- Carries one self-aligning bearing, 30 x 62 x 25, on a shuttle's axles and lift shafts; one design for all eight places, 1,600 a year.
- Datum: the face of the 10 mm plate that it sits on. The plate has a 76 mm hole and M8 threads 108 x 48 apart. At the lift shafts the hole is a slot, 76 wide and open at the top, into which the shaft drops.
- The bearing's middle lies 3.5 outside that face.
- Welded plates may stand 3 mm off. On one side of the machine the bearing must float to suit; on the other it is shimmed fast.
- On the axles a wheel turns 14 mm outside the face, with a recess of 80 diameter, 12 deeper.
- Worst load: 13 kN across the shaft.
- Dust; dealers change bearings with hand tools.

The wheel leaves 14 mm for a flange but 26 inside its recess. So the flange is 10 thick with countersunk screws, and a nose of 74 goes on into the recess to 22. The bearing can then sit almost over the plate.

A 75.95 spigot, 18 long, centres the housing and carries the load. The worst is a lift chain's pull, nearly level, and in the open slot only the lower half of the rim backs it: 13 kN on 38 x 10 of plate is 34 MPa, which is little for steel. The screws keep the housing down in the slot. The bore is 62, with a 2 mm lip at the outer end and a circlip at the inner one. Between them lie 33 mm for a bearing of 25: 4 mm of float each way, or room for shims. A dealer needs a hex key, circlip pliers, a puller and a sleeve to drive the new bearing on.

Ductile iron suits the walls of 5.5 to 7 mm round the bore. At 1,600 a year a sand casting with its bore cast in saves much cutting from solid. Spigot, seat, bore and groove are cut in one set-up, so that they run true.

CAD program (CadQuery, mm):

```python
"""Housing. For a BS2-2206-2RS bearing, on axles and lift shafts alike. The flange's seat lies on z = 0."""

import cadquery as cq

CLEAR = {3: 3.4, 4: 4.5, 5: 5.5, 6: 6.6, 8: 9, 10: 11, 12: 13.5}  # ISO 273 medium
SINK = 2.24  # head of an ISO 10642 screw over its thread
BEARING_D = 62
BEARING_W = 25
FLANGE_SIZE, FLANGE_R, FLANGE_T, FLANGE_SCREWS = (132, 84), 18, 10, (108, 48)
SPIGOT_D = 75.95
SPIGOT_L = 18
LIP_D = 54
LIP_T = 2
HOUSING_NOSE_D, HOUSING_NOSE_L = 74, 12
BEARING_FLOAT = 4
CLIP_GROOVE_D, CLIP_GROOVE_W = 65, 2.15  # DIN 472, 62 x 2
BEARING_AT = FLANGE_T + HOUSING_NOSE_L - LIP_T - BEARING_FLOAT - BEARING_W  # the bearing's inner face, from the flange's seat

r, clip, lip = BEARING_D / 2, BEARING_AT - BEARING_FLOAT, BEARING_AT + BEARING_W + BEARING_FLOAT
groove, nose = clip - CLIP_GROOVE_W, FLANGE_T + HOUSING_NOSE_L

flange = cq.Workplane("XY").rect(*FLANGE_SIZE).extrude(FLANGE_T).edges("|Z").fillet(FLANGE_R)
nose_boss = cq.Workplane("XY").circle(HOUSING_NOSE_D / 2).extrude(nose).faces(">Z").edges().chamfer(1)
spigot = cq.Workplane("XY").circle(SPIGOT_D / 2).extrude(-SPIGOT_L).faces("<Z").edges().chamfer(1)
bore = (
    cq.Workplane("XZ")
    .polyline([
        (0, -SPIGOT_L), (r + 0.5, -SPIGOT_L), (r, 0.5 - SPIGOT_L),
        (r, groove), (CLIP_GROOVE_D / 2, groove), (CLIP_GROOVE_D / 2, clip), (r, clip),
        (r, lip), (LIP_D / 2, lip), (LIP_D / 2, nose), (0, nose),
    ])
    .close()
    .revolve(360, (0, 0), (0, 1))
)

housing = (
    flange.union(nose_boss)
    .union(spigot)
    .cut(bore)
    .copyWorkplane(cq.Workplane("XY", origin=(0, 0, FLANGE_T)))
    .rarray(*FLANGE_SCREWS, 2, 2)
    .cskHole(CLEAR[8], 2 * SINK * 4, 90)
)

result = housing
```
